The output lever of a damper drive pushes a rod with 10.5 kN, and with 15.4 kN when the damper jams. Distances start at the output axis and at the front shoulder of the steel hub. The hub's spigot is 111.9 mm in diameter and runs 50 mm back from a 124 mm shoulder. A hardenable steel pin of 25.42 mm is pressed in 325 mm from the axis, and the rod pulls on it 23 mm in front of the shoulder's plane. A keeper plate on the rear face locks the pin with two M6 bolts, 300.7 mm from the axis and 26 mm apart. The gear case stands 110 mm behind the shoulder. The lever swings 100 degrees outdoors, within reach of hands. Build rate: 150 a year.

The pin decides the thickness. The rod pulls in front of the lever and tries to tip the pin in its hole. In 38.1 mm of plate the edge pressure is about 80 MPa at rated load; in 25 mm it would be nearly double.

Bending is mild. The outline wraps a 72 mm radius at the hub and 28 mm at the tip. That taper follows the moment and keeps the stress near 27 MPa from the hub to past mid-length.

S355 plate can be plasma-cut at this thickness and takes the weld to the hub. The holes are then bored, 112 mm for the spigot and 25.4 mm for the pin's press fit. The M6 threads for the keeper are blind from the rear, so the front stays closed. The outline has a 1.5 mm chamfer on both faces, because plasma leaves sharp edges and hands meet them. They meet the rear edge too, since 72 mm is open between the lever and the gear case.

A chamfer doesn't save a hand that the lever crushes with 10.5 kN, and nothing drawn here keeps hands out. So I ask the designer of the drive's sheet-metal enclosure for a fixed guard round the whole sweep, which can bolt to the free M12 threads in the front of the gear case. The lever reaches 353 mm from the output axis and the rod's eye, about 70 mm across, reaches 360 mm, so the guard needs 380 mm inside. It must run from the gear case to 70 mm in front of the shoulder's plane. It must also cover the rod to 850 mm beyond the sweep, or as far as the damper if that is nearer, since an arm can reach in through the rod's slot. The drive must not run until this guard is on.

The model, in CadQuery:

```python
"""Lever. Its front face is z = 0, in the plane of the hub's shoulder; Z runs to the rear, and X from the output axis to the pin."""

import math
import cadquery as cq

PITCH = {3: 0.5, 4: 0.7, 5: 0.8, 6: 1, 8: 1.25, 10: 1.5, 12: 1.75, 20: 2.5}
EDGE = 0.5  # lead-in on turned corners
TIE_THREAD = 13
RUN_OUT = 3  # pitches of tap drill under a blind thread
LEVER_LENGTH = 325
LEVER_Y = (-222, -183.9)
LEVER_HUB_R = 72
LEVER_TIP_R = 28
LEVER_BORE = 112
PIN_BORE = 25.4
LEVER_EDGE = 1.5
KEEPER_GROOVE = (18, 5)
KEEPER_BOLTS = (15, 26)


def polar(radius, angle):
    return radius * math.cos(math.radians(angle)), radius * math.sin(math.radians(angle))


KEEPER_X, KEEPER_HOLES = LEVER_LENGTH - KEEPER_GROOVE[0] / 2 - 0.3, [(KEEPER_BOLTS[0], side * KEEPER_BOLTS[1] / 2) for side in (-1, 1)]


def lever_outline():
    """The outline that wraps the hub and the tip."""
    normal = math.degrees(math.acos((LEVER_HUB_R - LEVER_TIP_R) / LEVER_LENGTH))
    hub_x, hub_y = polar(LEVER_HUB_R, normal)
    tip_x, tip_y = polar(LEVER_TIP_R, normal)
    return (
        cq.Workplane("XY")
        .moveTo(hub_x, hub_y)
        .threePointArc((-LEVER_HUB_R, 0), (hub_x, -hub_y))
        .lineTo(LEVER_LENGTH + tip_x, -tip_y)
        .threePointArc((LEVER_LENGTH + LEVER_TIP_R, 0), (LEVER_LENGTH + tip_x, tip_y))
        .close()
    )


t = LEVER_Y[1] - LEVER_Y[0]
lever = lever_outline().extrude(t)
lever = lever.faces("|Z").edges().chamfer(LEVER_EDGE)  # hands reach both faces
lever = lever.faces(">Z").workplane(origin=(0, 0, t)).hole(LEVER_BORE)
lever = lever.faces(">Z").workplane(origin=(LEVER_LENGTH, 0, t)).hole(PIN_BORE)

# blind threads, with the tap drill's run-out under them
lever = (
    lever.faces(">Z")
    .workplane(origin=(0, 0, t))
    .pushPoints([(KEEPER_X - x, y) for x, y in KEEPER_HOLES])
    .cboreHole(6 - PITCH[6], 6, TIE_THREAD, TIE_THREAD + RUN_OUT * PITCH[6])
)

# the lead-in chamfers of the two bores
lever = lever.faces("<Z").edges().filter(lambda e: e.IsClosed()).chamfer(EDGE)

result = lever
```
